On top of a gripper's piston rod, a cap has to hold the piston, with a rubber ring between the two. It passes the piston's pull to the rod. 600 a year.

Heights count from the piston's web, on which the ring lies.
- Ring: 21.5 mm outside, 7.4 inside; its upper face must be held at 1.35 mm, and the rubber must not escape past the cap.
- Recess in the piston: 25 mm diameter.
- Rod: spigot of 7 mm, ending at 0.35 mm, with an M4 thread in its end. The web's bore is also 7 mm.
- Bore roof at the upper stop: 5.65 mm, over a diameter of 26 mm. The rod can overrun by 0.3 mm.
- Load from the ring: 960 N steady at 8 bar, and up to 3.7 kN when heavy jaws are stopped.

The knock of 3.7 kN, not the steady pull, sets the thickness. The ring pushes near the rim, while the screw holds the cap at its centre, so the plate bends like an umbrella. At 3.5 mm, with a lever of 4.4 mm and a section modulus of 16 mm³, the mean stress is 3,700 x 4.4 / (2π x 16) = 162 MPa, about 280 at the countersink, which heat-treated 42CrMo4 takes. The top then lies at 4.85 mm, 0.8 mm below the roof, which covers the overrun.

The plate is 24.7 mm across. That leaves 0.15 mm all round in the recess, too little for the rubber to creep through.

A hub 1 mm long and just under 7 mm in diameter lands on the end of the spigot. Metal meets metal there, so the ring starts at 1.35 mm, however hard the screw is tightened. A countersunk M4 keeps the top flat. The cap is turned from bar and blackened.

CAD program (FreeCAD, mm):

```python
"""Damper cap. z = 0 is its upper face, and the hub points to +z."""

import FreeCAD as App
import Part
from FreeCAD import Vector

BREAK = 0.3  # chamfer on the plate's two outer edges
RUN_PLAY = 0.04
DAMPER_PLATE_D = 24.7
DAMPER_HUB = 1
DAMPER_SINK = 9
DAMPER_CAP_PLATE_T = 3.5  # the cap also stops the opening jaws
SPIGOT_D = 7
DAMPER_CAP_T = DAMPER_HUB + DAMPER_CAP_PLATE_T


cap = Part.makeCylinder(DAMPER_PLATE_D / 2, DAMPER_CAP_PLATE_T)
cap = cap.makeChamfer(BREAK, [e for e in cap.Edges if isinstance(e.Curve, Part.Circle)])
hub = Part.makeCylinder((SPIGOT_D - RUN_PLAY) / 2, DAMPER_CAP_T)
cap = cap.fuse(hub).removeSplitter()

# ISO 10642 M4
hole_r = 4.5 / 2
sink_r = DAMPER_SINK / 2
hole = Part.makeCylinder(hole_r, DAMPER_CAP_T + 2, Vector(0, 0, -1))
sink = Part.makeCone(sink_r, hole_r, sink_r - hole_r)  # 90 degrees
cap = cap.cut(hole).cut(sink)

result = cap
Part.show(result)
```
